At the front of a lifter's right arm, one piece joins the arm to a cross tube and guides a sliding handle. Datum: the arm's axis, and the upright plane through the cross tube's axis.
- Arm: 32 tube, from behind, ending at the plane.
- Plastic bush: 29.95 outside, from the front, 20 deep; a 26.9 tube slides in it.
- Cross tube: 26.9, from the inner side at the same height, ending 35 from the arm's axis. Its hollow has no outlet of its own.
- Two 16 conduits, 24 either side of the arm, end 20 behind the plane.
- Hand valve on top, 20 above the axis; one M4 screw 12 inward, 16 behind the plane.
- M5 stop screw from below, 10 ahead of the plane.
- About 175 N on the bush. Wet; 300 a year.

Four tubes end here and all are welded, so the block is 304 like a washable frame. It is milled from 40 mm square bar, 76 long: 33 outward, just past the outer conduit, and 43 inward to the cross tube.

The arm's bore is 32.3 and the bush's is 30. The step between them lies on the datum plane and stops the arm, so its length needs no gauge. A socket of 27.2, 8 deep, locates the cross tube for welding. A 4 mm hole from there into the main bore lets hot gas out, since the tube would otherwise be sealed at this end.

The smaller front bore leaves 5 mm of wall below for the M5 stop screw's thread. On top the M4 thread is 6 deep; 12 mm off the axis the bore has curved away, so the drill's tip stays out of it.

The model, in build123d:

```python
"""Right block."""

from build123d import *

M4 = (4, 0.7)
M5 = (5, 0.8)
VENT = 4  # in hollows that are welded shut
ARM_X = 170
BLOCK_Y, BLOCK, BLOCK_IN, BLOCK_OUT = -798, 40, 43, 33
BLOCK_R, BLOCK_BORE, PIPE_HOLE, CROSS_SOCKET = 3, 32.3, 27.2, 8
BUSH_SEAT = 30  # the block's front bore: stops the arm, and leaves the stop screw its thread
STOP_SCREW_Y = -808
EAR_SCREW_X = (-194, -140)
EAR_TAP = 8
FEED_PORT_Y, LEVER_PORT_PITCH, LEVER_SCREW_X = -773.5, 8.5, 12
LEVER_TAP = 6
X, Y, Z = Vector(1, 0, 0), Vector(0, 1, 0), Vector(0, 0, 1)
UP = (Align.CENTER, Align.CENTER, Align.MIN)
LEVER_SCREWS = [(side * LEVER_SCREW_X, FEED_PORT_Y + pitches * LEVER_PORT_PITCH) for side, pitches in ((-1, -1), (1, 0), (-1, 1))]  # between the ports
BLOCK_SCREWS = {-1: ([(x + ARM_X, BLOCK_Y) for x in EAR_SCREW_X], M5, EAR_TAP), 1: (LEVER_SCREWS[:1], M4, LEVER_TAP)}


def on(at, way, x=None):
    """A place whose z axis points along way."""
    return Plane(Vector(at), x_dir=x, z_dir=way).location


def drill(at, way, d, deep, point=False):
    """A hole in the piece being built; a blind one ends in the drill's point."""
    with Locations(on(at, way)):
        Cylinder(d / 2, deep, align=UP, mode=Mode.SUBTRACT)
        if point:
            with Locations((0, 0, deep)):
                Cone(d / 2, 0, 0.3 * d, align=UP, mode=Mode.SUBTRACT)


def core_hole(thread, deep=0):
    """The tap drill, and how far it goes for a thread of this depth."""
    d, pitch = thread
    return round(d - pitch, 1), round(deep + 1.7 * pitch, 1)


def tap(at, way, thread, deep, point=True):
    """A blind tapped hole, with the core drilled on under the tap's tip."""
    drill(at, way, thread[0], deep)
    drill(at, way, *core_hole(thread, deep), point)


side = 1

screws, thread, deep = BLOCK_SCREWS[side]
with BuildPart() as block:
    with BuildSketch():
        with Locations((side * (BLOCK_OUT - BLOCK_IN) / 2, 0)):
            RectangleRounded(BLOCK_IN + BLOCK_OUT, BLOCK, BLOCK_R)
    extrude(amount=BLOCK / 2, both=True)
    drill((0, 0, 0), Y, BLOCK_BORE, BLOCK)
    drill((0, 0, 0), -Y, BUSH_SEAT, BLOCK)
    drill((-side * BLOCK_IN, 0, 0), X * side, PIPE_HOLE, CROSS_SOCKET)
    drill((0, 0, 0), X * -side, VENT, BLOCK_IN)
    drill((0, STOP_SCREW_Y - BLOCK_Y, 0), -Z, M5[0], BLOCK)
    for x, y in screws:
        tap((x, y - BLOCK_Y, BLOCK / 2), -Z, thread, deep)

result = block.part
```
